A camera gimbal hangs under a helicopter from this part, which rests on four vibration isolators. Measured from the pan axis, the isolators stand at 103 mm to each side and 115 mm ahead and behind; each has a 23 mm body below the part and two M3 threads 30 mm apart, crosswise. The pan bearing's housing comes up from below with a 36 mm spigot and four M3 threads on a 46 mm circle, at 45 degrees. A standard servo (body 40.4 x 20 mm, screws on 49.5 x 10 mm) has its spline 88 mm behind the axis and its body crosswise, 10 mm off centre. A 160 mm gear turns 10 mm above the isolators' top faces. Gimbal and camera weigh about 2.8 kg and see 3 g on landing; 60 a year.

Everything here bolts to one plane, so a flat plate will do: 3 mm 6061, laser-cut, with only the servo's four holes tapped afterwards. It leaves 7 mm under the gear.

A full rectangle would be mostly idle metal. I keep a 92 mm disc round the housing and run a 20 mm arm to each isolator. On landing an arm carries 2.8 x 9.81 x 3 / 4 = 21 N. From the disc's edge that acts 108 mm away, on a section of 20 x 3² / 6 = 30 mm³, which gives about 75 MPa; 6061-T6 bears that well.

The servo stands between the two rear arms, so a 32 mm bridge joins them and carries its window. The centre hole is 36.2 mm for the 36 mm spigot, which places the housing before its screws go in. Small crosswise bars at the arms' ends take the isolators' screws.

The part in build123d (millimetres):

```python
"""Upper plate."""

import math
from build123d import *

def polar(r, degrees):
    return r * math.cos(math.radians(degrees)), r * math.sin(math.radians(degrees))


def around(r, count, start=0):
    return [polar(r, start + 360 * k / count) for k in range(count)]


SIDES = (1, -1)
CLEAR = {2.5: 2.7, 3: 3.2, 4: 4.3, 5: 5.3, 6: 6.4}  # clearance holes, ISO 273 fine
MODULE = 1
SERVO_L = 40.4
SERVO_W = 20
SERVO_MID = -10.1
SERVO_HOLES = [(SERVO_MID + a * 49.5 / 2, b * 5) for a in SIDES for b in SIDES]
HOOP_Y = 115
ISOLATOR_X = 103
ISOLATOR_EARS = 15
UPPER_T = 3
PAN_TEETH = 158
SERVO_PINION_TEETH = 18
HOUSING_BOLTS = around(23, 4, 45)
PAN_SERVO_Y = MODULE * (PAN_TEETH + SERVO_PINION_TEETH) / 2


def outline(points, radius=0, mode=Mode.ADD):
    """A polygon with rounded corners in the open sketch; a third number is that corner's own radius."""
    face = Face(Wire.make_polygon([p[:2] for p in points]))
    for p in points:
        if r := p[2] if len(p) > 2 else radius:
            face = face.fillet_2d(r, [face.vertices().sort_by_distance(p[:2])[0]])
    add(face if face.normal_at().Z > 0 else -face, mode=mode)


def discs(d, points, mode=Mode.SUBTRACT):
    with Locations(*points):
        Circle(d / 2, mode=mode)


def bar(a, b, width, mode=Mode.ADD):
    """A round-ended bar or slot between two points of the open sketch."""
    with Locations(((a[0] + b[0]) / 2, (a[1] + b[1]) / 2)):
        SlotCenterToCenter(math.dist(a, b), width, rotation=math.degrees(math.atan2(b[1] - a[1], b[0] - a[0])), mode=mode)


def on_servo(at, angle, points):
    """Where points of a servo fall on the plate that carries it."""
    return [tuple(Vector(at) + Vector(p).rotate(Axis.Z, angle))[:2] for p in points]


def servo_cutout(at, angle, hole=3):
    """Window 40.9 x 20.5 and four holes on 49.5 x 10 for a standard servo."""
    with Locations(*on_servo(at, angle, [(SERVO_MID, 0)])):
        RectangleRounded(SERVO_L + 0.5, SERVO_W + 0.5, 0.8, rotation=angle, mode=Mode.SUBTRACT)
    discs(hole, on_servo(at, angle, SERVO_HOLES))


CORNERS = [(a, b) for a in SIDES for b in SIDES]

with BuildPart() as p:
    with BuildSketch():
        Circle(46)
        for a, b in CORNERS:
            bar((0, 0), (a * ISOLATOR_X, b * HOOP_Y), 20)
            bar((a * (ISOLATOR_X - ISOLATOR_EARS), b * HOOP_Y), (a * (ISOLATOR_X + ISOLATOR_EARS), b * HOOP_Y), 11)
        outline([(-84, PAN_SERVO_Y - 17), (84, PAN_SERVO_Y - 17), (84, PAN_SERVO_Y + 15), (-84, PAN_SERVO_Y + 15)], 14)
        discs(36.2, [(0, 0)])
        discs(CLEAR[3], [*HOUSING_BOLTS, *((a * (ISOLATOR_X + s * ISOLATOR_EARS), b * HOOP_Y) for a, b in CORNERS for s in SIDES)])
        servo_cutout((0, PAN_SERVO_Y), 0)
    extrude(amount=UPPER_T)

result = p.part
```
